We need 18,000 motor mounts a year for the ends of a spray drone's arms, each on a level tube of 35 mm diameter. From the point where rotor and tube axes cross (x outward, z up, mm), a lower clamp half pulls up with M4 screws at x = ±26, y = ±24, and a 4 mm dowel at x = 27 enters the tube; two 12 × 24 × 6 bearings sit at z = 21.5 and 50, and a stator with a 30 bore rests at z = 37, its bore ending at 56, inside a bell of 92 diameter. A speed controller 78 × 35 lies inboard, centred at x = -94, under a cover with M3 screws at x = -130 and -66, y = ±24.5, its leads entering the tube at x = -144; the rotor lifts with 147 N and twists with 5.5 N m, and motor and controller both need cooling in wet air.

Heat and bearing seats rule out plastic here. One aluminium die casting combines motor dish, bearing boss, controller deck and tube saddle, and at this number it pays for its die.

The boss is 30 mm outside and leaves 3 mm of wall round the upper bearing. The lower bearing goes in from below against a shoulder, so lift pushes it home. Bearing and stator seats are cast with stock and machined.

The saddle is 72 mm long and stops 1 mm above the tube's axis, so the clamp screws close on the tube and not on metal. The dowel sets the rotor upright.

Ten slots in the 3 mm floor of the dish let air up to the windings. Under the deck, four fins 2 mm thick cool the controller. A 15 × 25 mm opening takes its leads into the tube. Paint protects the casting from spray.

The part in CadQuery (millimetres):

```python
"""Pod base. Vented motor dish, bearing boss, finned controller deck and tube saddle in one die casting."""

import math
import cadquery as cq

WALL = 3
DIE_DRAFT = 2
TUBE_D = 35
MOTOR_D = 92
POD_FLOOR, POD_RIM = 20.5, 36
POD_DECK = POD_FLOOR + WALL
DECK_END, DECK_HALF, DECK_SKIRT = -156, 21, 13
FIN_FROM, FIN_TO, FIN_YS, FIN_T = -122, -48, (15.5, 20), 2
AIR_SLOT, AIR_SLOT_R, AIR_SLOT_TURNS = (14, 5.5), 34, (60, 75, 90, 105, 120)
DOWEL_X = 27
DOWEL_D = 4
DOWEL_HOLE = 3.98
SADDLE_HALF_L, SADDLE_HALF_W, SADDLE_GAP, CRADLES = 36, 21.5, 1, (-34, -19, 19, 34)
CLAMP_SCREW = (26, 24)
CLAMP_BOSS_D = 9
CLAMP_TAPPED = 11
CLAMP_DRILLED = 14
BOSS_D, BOSS_FOOT_D, BOSS_BORE, STATOR_Z, BOSS_TOP = 30, 33, 21, 37, 56
BEARING_D = 24
BEARING_W = 6
BEARING_Z, BEARING_SEAT, RING_ROOM = POD_FLOOR + 1, BEARING_D - 0.02, 33  # tight up to 100 C, and fitted with retaining compound
LEAD_WAY_X, LEAD_WAY, LEAD_WAY_CORNER, PHASE_WAY = -144, (15, 25), 6, 14  # the pod's XT90 plug passes before the split grommet goes in
COVER_SCREWS = [(x, y) for x in (-130, -66) for y in (-24.5, 24.5)]
COVER_LUG_W = 8


def corners(point):
    x, y = point
    return [(x, y), (-x, y), (-x, -y), (x, -y)]


def pad(x0, x1, y0, y1, z0, z1, draft, radius=0):
    """Extrudes a rectangle from z0 to z1; it narrows that way by the draft."""
    sketch = cq.Sketch().rect(x1 - x0, y1 - y0)
    if radius:
        sketch = sketch.vertices().fillet(radius)
    return (
        cq.Workplane("XY", origin=((x0 + x1) / 2, (y0 + y1) / 2, z0))
        .placeSketch(sketch)
        .extrude(z1 - z0, taper=draft)
    )


def pegs(spots, d, z0, z1):
    return cq.Workplane("XY", origin=(0, 0, z0)).pushPoints(spots).circle(d / 2).extrude(z1 - z0)


def turned(profile):
    """Revolves (diameter, height) corners about the z axis."""
    return (
        cq.Workplane("XZ")
        .polyline([(d / 2, z) for d, z in profile])
        .close()
        .revolve(360, (0, 0, 0), (0, 1, 0))
    )


# motor dish and controller deck
part = turned([
    (0, POD_FLOOR), (MOTOR_D + 1, POD_FLOOR), (MOTOR_D, POD_RIM), (MOTOR_D - 4, POD_RIM),
    (MOTOR_D - 5.2, POD_DECK + 1), (MOTOR_D - 7, POD_DECK), (0, POD_DECK),
])
part = part.union(pad(DECK_END, -SADDLE_HALF_L, -DECK_HALF, DECK_HALF, POD_FLOOR, POD_DECK, DIE_DRAFT, 2))
part = part.cut(pad(-MOTOR_D / 2 - 2, -MOTOR_D / 2 + 6, -PHASE_WAY / 2, PHASE_WAY / 2, POD_RIM, POD_DECK, DIE_DRAFT))

# bearing boss
part = part.union(turned([
    (0, POD_DECK), (BOSS_FOOT_D + 3, POD_DECK), (BOSS_FOOT_D + 1, POD_DECK + 1), (BOSS_FOOT_D, STATOR_Z),
    (BOSS_D, STATOR_Z), (BOSS_D, BOSS_TOP), (0, BOSS_TOP),
]))

# tube saddle
part = part.union(pad(-SADDLE_HALF_L, SADDLE_HALF_L, -SADDLE_HALF_W, SADDLE_HALF_W, POD_FLOOR, SADDLE_GAP, 1, 2))
for a, b in zip(CRADLES, CRADLES[1:]):
    part = part.cut(pad(a + 1.5, b - 1.5, 2.5 - SADDLE_HALF_W, SADDLE_HALF_W - 2.5, SADDLE_GAP, POD_FLOOR, DIE_DRAFT, 2))
clamp_boss_h = POD_FLOOR - SADDLE_GAP
clamp_boss_foot_r = CLAMP_BOSS_D / 2 + clamp_boss_h * math.tan(math.radians(1))
for x, y in corners(CLAMP_SCREW):
    boss = cq.Solid.makeCone(CLAMP_BOSS_D / 2, clamp_boss_foot_r, clamp_boss_h, cq.Vector(x, y, SADDLE_GAP))
    part = part.union(cq.Workplane(obj=boss))

# deck skirt, dowel pad, fins and cover lugs
part = part.union(pad(DECK_END + 0.5, DECK_END + 4, -DECK_HALF + 3, DECK_HALF - 3, POD_FLOOR, DECK_SKIRT, DIE_DRAFT, 1))
part = part.union(pad(*CRADLES[2:], -DOWEL_D, DOWEL_D, POD_FLOOR, DECK_SKIRT, DIE_DRAFT))
for y in (side * y for y in FIN_YS for side in (1, -1)):
    part = part.union(pad(FIN_FROM, FIN_TO, y - FIN_T / 2, y + FIN_T / 2, POD_FLOOR, DECK_SKIRT, DIE_DRAFT))
for x, y in COVER_SCREWS[1::2]:
    part = part.union(
        cq.Workplane("XY", origin=(x, 0, POD_FLOOR))
        .slot2D(2 * y + COVER_LUG_W, COVER_LUG_W, 90)
        .extrude(WALL, taper=DIE_DRAFT)
    )

# tube, lead way and air slots
part = part.cut(cq.Workplane("YZ", origin=(DECK_END, 0, 0)).circle(TUBE_D / 2).extrude(MOTOR_D - DECK_END))
part = part.cut(pad(
    LEAD_WAY_X - LEAD_WAY[0] / 2, LEAD_WAY_X + LEAD_WAY[0] / 2, -LEAD_WAY[1] / 2, LEAD_WAY[1] / 2,
    POD_DECK, POD_FLOOR, 3, LEAD_WAY_CORNER,
))
air_slot = cq.Workplane("XY", origin=(AIR_SLOT_R, 0, POD_DECK)).slot2D(*AIR_SLOT).extrude(-WALL, taper=4)
for turn in (side * turn for turn in AIR_SLOT_TURNS for side in (1, -1)):
    part = part.cut(air_slot.rotate((0, 0, 0), (0, 0, 1), turn))

# bearing seats and bore
bore = [(BEARING_D + 0.6, 0), (BEARING_SEAT, 0.3), (BEARING_SEAT, BEARING_W), (BOSS_BORE + 0.8, BEARING_W)]
part = part.cut(turned([
    (0, POD_FLOOR), (RING_ROOM + 0.6, POD_FLOOR), (RING_ROOM, BEARING_Z),
    *[(d, BEARING_Z + z) for d, z in bore],
    (BOSS_BORE, (BEARING_Z + BOSS_TOP) / 2),
    *[(d, BOSS_TOP - z) for d, z in bore[::-1]],
    (0, BOSS_TOP),
]))

# screw and dowel holes
part = part.cut(pegs(corners(CLAMP_SCREW), 4, SADDLE_GAP, SADDLE_GAP + CLAMP_TAPPED))
part = part.cut(pegs(corners(CLAMP_SCREW), 3.3, SADDLE_GAP, SADDLE_GAP + CLAMP_DRILLED))
part = part.cut(pegs(COVER_SCREWS, 3, POD_FLOOR, POD_DECK))
part = part.cut(pegs([(DOWEL_X, 0)], DOWEL_HOLE, 0, POD_DECK))

result = part
```
